A plug-in circuit card sits in a tight bus socket. This lever, on the card's front right corner, lets a technician draw it out with one finger.

Datum: the pivot axis, square to the board; x runs out to the right, y to the rear.

- Board: 1.39 to 1.75 thick, edges at x = +6.35 and y = -6.35, corner cut 3.8 x 45 degrees, pivot hole 2.65.
- Pivot: slotted spring pin, 6.35 long, 2.51 to 2.62 free diameter. It turns in the board and must stay tight in the lever.
- Cage rail: front face at y = -6.35 with the card seated, from the board's side outwards.
- A connector begins at x = -21.6.
- Socket holds with 60 N; draw the card at least 6 mm with under 50 N at the finger.
- Travel: a quarter turn, stopped at both ends, with no return spring.
- Air 0 to 65 °C, sometimes damp.
- 2,000 a year.

The lever has to multiply a finger's pull and straddle the board, so it is a slotted bell crank, moulded in PA6.

The tip lies 19.7 mm from the pivot. The rounded heel touches the rail 7.8 mm out at first and 11.8 mm out after 42 degrees, with the card drawn 7.5 mm. The effort is at most 60 x 11.8 / 19.7 = 36 N, before friction.

The slot is 1.85 mm at its narrowest, 0.1 over the thickest board. Its floor lies 6.35 mm from the pivot, like both board edges, so it stops on one when shut and on the other at 90 degrees. The cut corner reaches 6.8 mm, so a 7.35 mm radius relieves the floor.

The body is 6.35 thick, to match the pin. The 2.36 hole leaves 0.15 mm of squeeze on the smallest pin, to stay tight when damp nylon swells, and has a lead-in at each end.

Outer flanks and slot have 0.5 degrees of draft; a slide forms the slot from the rear.

CAD program (build123d, mm):

```python
"""Ejector."""

from math import radians, tan
from build123d import *

PIVOT_IN = 6.35
LEVER_T, DRAFT = 6.35, 0.5
SLOT, SLOT_W = 1.85, 36  # takes the thickest board, 1.75
BOSS_R, FACE_Y, HEEL_X, HEEL_R = 4.2, -9.8, 10.4, 2.6
FINGER_L, FINGER_T, FINGER_ANGLE = 19.5, 3.2, 45
RELIEF_R = 7.35  # clears the board's corner inside the slot
PIN_SEAT, PIN_LEAD = 2.36, 0.25  # grips the smallest pin in damp nylon, and its lead-in


def ejector_blank():
    """The lever before its slot and pin hole: boss, heel, front face and raised finger tip."""
    with BuildPart() as blank:
        with BuildSketch() as outline:
            with BuildLine():
                boss = CenterArc((0, 0), BOSS_R, 0, 90 + FINGER_ANGLE)
                back = PolarLine(boss @ 1, FINGER_L, 180 + FINGER_ANGLE)
                tip = JernArc(back @ 1, back % 1, FINGER_T / 2, 180)
                rise = PolarLine(tip @ 1, FACE_Y - (tip @ 1).Y, FINGER_ANGLE, length_mode=LengthMode.VERTICAL)
                Polyline(rise @ 1, (HEEL_X, FACE_Y), (HEEL_X, -PIVOT_IN), (BOSS_R, -PIVOT_IN), boss @ 0)
            make_face()
            for corner, r in (((HEEL_X, -PIVOT_IN), HEEL_R), (rise @ 1, 3), ((BOSS_R, -PIVOT_IN), 1)):
                fillet(outline.vertices().sort_by_distance(corner)[0], r)
        extrude(amount=LEVER_T)
        draft(blank.faces().filter_by(Plane.XY, reverse=True), Plane.XY, DRAFT)
    return blank.part


def ejector_slot():
    """The room for the board. Its floor stops on the front edge when shut and on the side edge when open."""
    reach = 24
    flare = SLOT / 2 + reach * tan(radians(DRAFT))
    with BuildPart() as slot:
        with BuildSketch():
            with Locations((0, -PIVOT_IN)):
                Rectangle(SLOT_W, reach, align=(Align.CENTER, Align.MIN))
            Circle(RELIEF_R)
        extrude(amount=LEVER_T)
        with BuildSketch(Plane.YZ), Locations((-RELIEF_R, LEVER_T / 2)):
            Polygon((0, -SLOT / 2), (reach, -flare), (reach, flare), (0, SLOT / 2), align=None)
        extrude(amount=reach, both=True, mode=Mode.INTERSECT)
    return slot.part


def pin_hole():
    r = PIN_SEAT / 2
    with BuildPart() as hole:
        with BuildSketch(Plane.XZ):
            Polygon((0, 0), (r + PIN_LEAD, 0), (r, PIN_LEAD), (r, LEVER_T - PIN_LEAD), (r + PIN_LEAD, LEVER_T), (0, LEVER_T), align=None)
        revolve()
    return hole.part


with BuildPart() as lever:
    add(ejector_blank())
    add(ejector_slot(), mode=Mode.SUBTRACT)
    add(pin_hole(), mode=Mode.SUBTRACT)

result = lever.part
```
